Design the shaft by which a toy's clockwork is wound. Positions run along its axis from the motor's centre plane, minus towards the user's fingers.

It turns in two plastic holes of 1.58 mm, at -4.0 to -3.2 and 3.2 to 4.0. A plastic wheel with a 1.48 mm bore grips it from 0 to 3.1. A knob with a 1.38 mm bore grips it from -20.5 to -14.5 and ends at -22.9. The wheel is pressed on first, then the shaft is pushed through the case from the plus side, and the knob goes on last.

Worst loads are 0.02 N m of twist and, in the post, 10 N sideways on the knob's end. It mustn't stay bent, or rust in a desk drawer. Quantity: 200,000 a year.

The sideways push decides this part. 10 N at the knob's end acts 19.3 mm from the middle of the near bearing. On a 1.5 mm shaft, 193 N mm / 0.33 mm³ is about 580 MPa. Soft wire would stay bent, and so would C45 in its usual quenched and tempered state, which yields at 490 MPa. So I use C45, harden it after forming and temper it to 34 to 38 HRC, where it yields at about 900 MPa. Twist is no issue: 20 N mm gives under 40 MPa.

The shaft is cut from wire, and its end is reduced by cold forming, which wastes nothing. It is 24.4 mm long, from -20.5 to 3.9, which is just inside the outer bearing. Under the knob it steps down to 1.4 mm. That seat must pass through the 1.58 mm hole in assembly, and the step leaves room for a raised knurl to grip the knob. A short cone at -14.5 joins the two diameters.

The wheel needs a knurl as well as the knob. Its 0.02 mm of press is no more than a moulded bore's tolerance, and plastic relaxes, so on a smooth shaft the wheel can slip under the 20 N mm of winding. So the shaft has two straight knurls of 16 ridges: one raised to 1.5 mm from -20 to -15 for the knob, and one raised to 1.54 mm from 0.3 to 2.8 for the wheel, which goes on over the plus end. The wheel's ridges stand 0.02 mm proud over 2.5 mm, 0.8 mm² in all, and take the 20 N mm at about 33 MPa. That is half the yield stress of acetal, the usual plastic for such wheels. Both knurls are rolled before hardening, out of the seats' own metal, so they bite without stretching the bores much further.

Both ends have a 0.2 mm point, so that they find bores and bearings. Nickel plating keeps off rust.

The model, in CadQuery:

```python
"""Stem."""

import cadquery as cq

POINT = 0.2
MOUTH_DEEP = 0.2
STEM_D, STEM_END, STEM_TIP = 1.5, -20.5, 3.9
KNOB_SEAT_D = 1.4  # leaves room for a knurl that passes the bearing
KNURLS = [(-20, -15, 1.5), (0.3, 2.8, 1.54)]  # from, to and diameter over the ridges: for knob and wheel
RIDGES, RIDGE_R = 16, 0.05
KNOB_FROM = -14.5
STEM_PROFILE = [(0, STEM_END), (KNOB_SEAT_D / 2 - POINT, STEM_END), (KNOB_SEAT_D / 2, STEM_END + POINT), (KNOB_SEAT_D / 2, KNOB_FROM - MOUTH_DEEP),
                (STEM_D / 2, KNOB_FROM), (STEM_D / 2, STEM_TIP - POINT), (STEM_D / 2 - POINT, STEM_TIP), (0, STEM_TIP)]


stem = cq.Workplane("XZ").polyline(STEM_PROFILE).close().revolve(360, (0, 0, 0), (0, 1, 0))
# Straight knurls, which bite into the bores of knob and wheel
for low, high, diameter in KNURLS:
    ridges = (
        cq.Workplane("XY", origin=(0, 0, low))
        .polarArray(diameter / 2 - RIDGE_R, 180 / RIDGES, 360, RIDGES)
        .circle(RIDGE_R)
        .extrude(high - low)
    )
    stem = stem.union(ridges)

result = stem
```
